Your shaft takes torque from a gearbox out to a track sprocket. Positions run along the axis from the bearing housing's mounting face, outward positive.

- Gearbox: hollow wheel, 28 mm bore, from -142 to -22, key 8 x 7 x 110. It must float 1 mm each way.
- Bearings 35 x 72 x 17: inner one from -10 to 7, outer one from 103 to 120.
- Seal sleeve, 35 mm bore: from 120 to 135.5.
- Sprocket hub, 34 mm bore, drawn on tight: from 135.5 to 225.5, teeth at 163.5, two opposite keys 10 x 8 x 80.
- A washer with an M12 bolt holds gearbox and sprocket at each end.

Torque is 220 N m lasting and 440 in short peaks, both ways. The teeth can take 7.4 kN square to the shaft. Make 240 a year.

The thinnest section is in the gearbox. With its 4 mm keyway, the 28 mm end is worth about 24 mm, and 440 N m gives 162 MPa of shear there. Mild steel yields in shear near 135, so the shaft is 42CrMo4.

At the outer bearing, 7.4 kN on a 52 mm lever bends the 35 mm seat to 91 MPa, which is modest.

The shaft is turned from bar, 367.5 mm long. A 42 mm collar between the bearings gives both inner rings a shoulder. From there the diameters step down outward, so every part slides on from its own end.

The gearbox seat runs full length to -21 and the inner end is at -143, 1 mm beyond the hollow wheel each way, which gives the float. The outer end stops 1 mm short of the hub's face, so the washer presses on the sprocket and not on the shaft. Both ends are tapped M12, 26 mm deep. Seats are ground.

The seats meet the collar and the gearbox shoulder in a 0.8 mm radius. A grinding wheel can't cut a sharp inside corner, and a shaft loaded both ways starts to crack there. At the collar the radius clears the bearings' 1.1 mm corners. With the gearbox shoulder at -21, it would take up to 0.8 mm of the 1 mm float. So the shoulder stands at -20.2 and the radius begins only where the float ends, which needs no undercut to thin the shaft.

The model, in CadQuery:

```python
"""Drive shaft."""

from math import radians, tan
import cadquery as cq

SHIM_T = 1.52
PITCHES = {3: 0.5, 4: 0.7, 5: 0.8, 6: 1, 8: 1.25, 10: 1.5, 12: 1.75, 16: 2, 20: 2.5}
HULL_Y = 445
TRACK_Y = 610
DRIVE_BEARING = (35, 72, 17)
SLIDING_AXLE = -0.01
TIGHT_SHAFT = 0.01
DRIVE_Y = HULL_Y + SHIM_T
SPROCKET_AT = TRACK_Y - DRIVE_Y
SPROCKET_HUB = (-28, 62)
SPROCKET_BORE = 34
SPIGOT_L = 28
OUTER_BEARING = 103
INNER_BEARING = -10
HUB_AT = SPROCKET_AT + SPROCKET_HUB[0]
SHAFT_COLLAR, SHAFT_GAP, SHAFT_TAP, SHAFT_THREAD = 42, 1, 12, 26
CASE_Y = 54
HOLLOW_D = 28
HOLLOW_L = 120
REDUCER_AT = -SPIGOT_L - CASE_Y
FLOAT = 1  # at each end of the hollow shaft, which the reducer's own bearings locate
SHAFT_CORNER = 0.8  # radius in the seats' inside corners, clear of the bearings' 1.1; the gearbox shoulder stands back by it to keep the float
WASHERS_AT, SHAFT_SHOULDER = (REDUCER_AT - HOLLOW_L / 2 - FLOAT, SPROCKET_AT + SPROCKET_HUB[1]), REDUCER_AT + HOLLOW_L / 2 + FLOAT + SHAFT_CORNER
SHAFT_ENDS = (WASHERS_AT[0], WASHERS_AT[1] - SHAFT_GAP)
REDUCER_KEY, SPROCKET_KEY = (8, 7, 110, 4), (10, 8, 80, 5)  # DIN 6885 A: width, height, length, depth in the shaft


def turned(points):
    """A profile of (r, z) revolved about z."""
    return cq.Workplane("XZ").polyline(points).close().revolve(360, (0, 0, 0), (0, 1, 0))


def journal_radius(bearing):
    return (bearing[0] + (TIGHT_SHAFT if bearing == DRIVE_BEARING else SLIDING_AXLE)) / 2


SLIP, KEY_FIT = 0.02, 0.02  # off the shaft where the reducer slides on, and off the keyway where a key is pressed in
HUB_FIT = 0.02  # n6: the sprocket is warmed and drawn on by its end bolt
SHAFT_DRILL, SHAFT_SINK = SHAFT_THREAD + 7, 0.3


def shaft_profile():
    a, b, c, d = (HOLLOW_D - SLIP) / 2, journal_radius(DRIVE_BEARING), SHAFT_COLLAR / 2, (SPROCKET_BORE + HUB_FIT) / 2
    (z0, z1), collar, step = SHAFT_ENDS, INNER_BEARING + DRIVE_BEARING[2], HUB_AT - SHAFT_GAP
    return [(a - 1, z0), (a, z0 + 1), (a, SHAFT_SHOULDER), (b - 0.8, SHAFT_SHOULDER), (b, SHAFT_SHOULDER + 0.8), (b, collar), (c, collar),
            (c, OUTER_BEARING), (b, OUTER_BEARING), (b, step - 0.5), (d, step), (d, z1 - 1), (d - 1, z1)]


SHAFT_KEYS = [(REDUCER_KEY, REDUCER_AT, HOLLOW_D / 2, 0), *((SPROCKET_KEY, SPROCKET_AT + sum(SPROCKET_HUB) / 2, SPROCKET_BORE / 2, angle) for angle in (0, 180))]

profile = shaft_profile()
corners = [profile[k] for k in (2, 5, 8)]  # at the gearbox shoulder and both sides of the collar
part = turned([(0, SHAFT_ENDS[0]), *profile, (0, SHAFT_ENDS[1])])
part = (
    part.edges("%CIRCLE")
    .filter(lambda e: any(abs(e.radius() - r) < 1e-4 and abs(e.Center().z - z) < 1e-4 for r, z in corners))
    .fillet(SHAFT_CORNER)
)

for (w, _, length, depth), at, r, angle in SHAFT_KEYS:
    keyway = (
        cq.Workplane("YZ", origin=(r - depth, 0, at))
        .slot2D(length - KEY_FIT, w - KEY_FIT, 90)
        .extrude(depth + 1)
        .rotate((0, 0, 0), (0, 0, 1), angle)
    )
    part = part.cut(keyway)

core = (SHAFT_TAP - PITCHES[SHAFT_TAP]) / 2
for end, way in zip(SHAFT_ENDS, (1, -1)):
    hole = [(0, 0), (SHAFT_TAP / 2 + SHAFT_SINK, 0), (SHAFT_TAP / 2, SHAFT_SINK), (SHAFT_TAP / 2, SHAFT_THREAD), (core, SHAFT_THREAD), (core, SHAFT_DRILL), (0, SHAFT_DRILL + core / tan(radians(70)))]
    part = part.cut(turned([(r, end + way * z) for r, z in hole]))

result = part
```
